In each pole of a 1,250 A breaker, two flat blades come through an insulating wall. Each ends in a block: the upper carries the fixed contact tips, the lower a flexible braid. One design serves both, turned over for the lower.

Datum: blade axis at the wall's front face. "Up" means toward the fixing bolts.

- Blade: 55 x 12 mm, ending 8 mm in front of the wall.
- Bolts: M8 from behind, 17 mm to each side, 26 mm up.
- Front face, 16 mm from the wall: main tip 51 x 12 mm, centred 6 mm up; arcing tip 12 x 14 mm, centred 27 mm up; or a braid foot 51 x 14 mm, centred 13 mm up.
- Arc runner: seat 36 mm up; M4 screws 6 mm to each side, 8 mm from the wall.
- Room: 56 mm wide, 36.5 mm up.
- Contact force: 570 N toward the wall.
- 9,000 a year.

Current decides the material: ETP copper, the same as a busbar. The block is a 48 mm length sawn from 55 x 16 mm flat bar, so only the slot and the threads remain to be machined.

- **Slot, 12.1 mm wide and 8 mm deep.** The blade is brazed in on its end and both faces: 55 x 12 + 2 x 55 x 8 = 1,540 mm2, or 0.8 A/mm2. The 0.1 mm of play lets the braze flow in.
- **Thickness, 16 mm.** It leaves 8 mm of copper in front of the blade, directly behind the main tip. It also gives the M8 threads a length of twice their diameter, which soft copper needs.
- **Bolts above the blade.** At 17 mm to each side they leave the middle free for the arcing tip, and their holes begin 2 mm above the braid's foot.
- **Two M4 threads, 10 mm deep, in the top.** They hold the arc runner and stay unused in the lower block; one part then serves six places.

Silver plating follows brazing.

The part in CadQuery (millimetres):

```python
"""Contact block.

The origin lies on the blade's axis, 160 mm behind the wall's front face; y runs forward, z up.
"""

import cadquery as cq

BAR_W, BAR_T = 55, 12
BLADE_Y = (40, 168)
BASE_WALL = (150, 160)
CONTACT_BLOCK_T, CONTACT_BLOCK_Z, BLADE_SLOT = 16, (-12, 36), BAR_T + 0.1
CONTACT_FACE = BASE_WALL[1] + CONTACT_BLOCK_T
CONTACT_BOLTS = [(-17, 26), (17, 26)]
RUNNER_SCREWS = [(-6, 168), (6, 168)]

rear, top = BASE_WALL[1], CONTACT_BLOCK_Z[1]

block = (
    cq.Workplane("XY", origin=(0, rear, CONTACT_BLOCK_Z[0]))
    .box(BAR_W, CONTACT_BLOCK_T, top - CONTACT_BLOCK_Z[0], centered=(True, False, False))
)
blade_slot = (
    cq.Workplane("XY", origin=(0, rear, 0))
    .box(BAR_W, BLADE_Y[1] - rear, BLADE_SLOT, centered=(True, False, True))
)
bolt_holes = (
    cq.Workplane("XZ", origin=(0, CONTACT_FACE, 0))
    .pushPoints(CONTACT_BOLTS)
    .circle(8 / 2)
    .extrude(CONTACT_BLOCK_T)
)
screw_holes = (
    cq.Workplane("XY", origin=(0, 0, top - 10))
    .pushPoints(RUNNER_SCREWS)
    .circle(4 / 2)
    .extrude(10)
)

result = block.cut(blade_slot).cut(bolt_holes).cut(screw_holes)
```
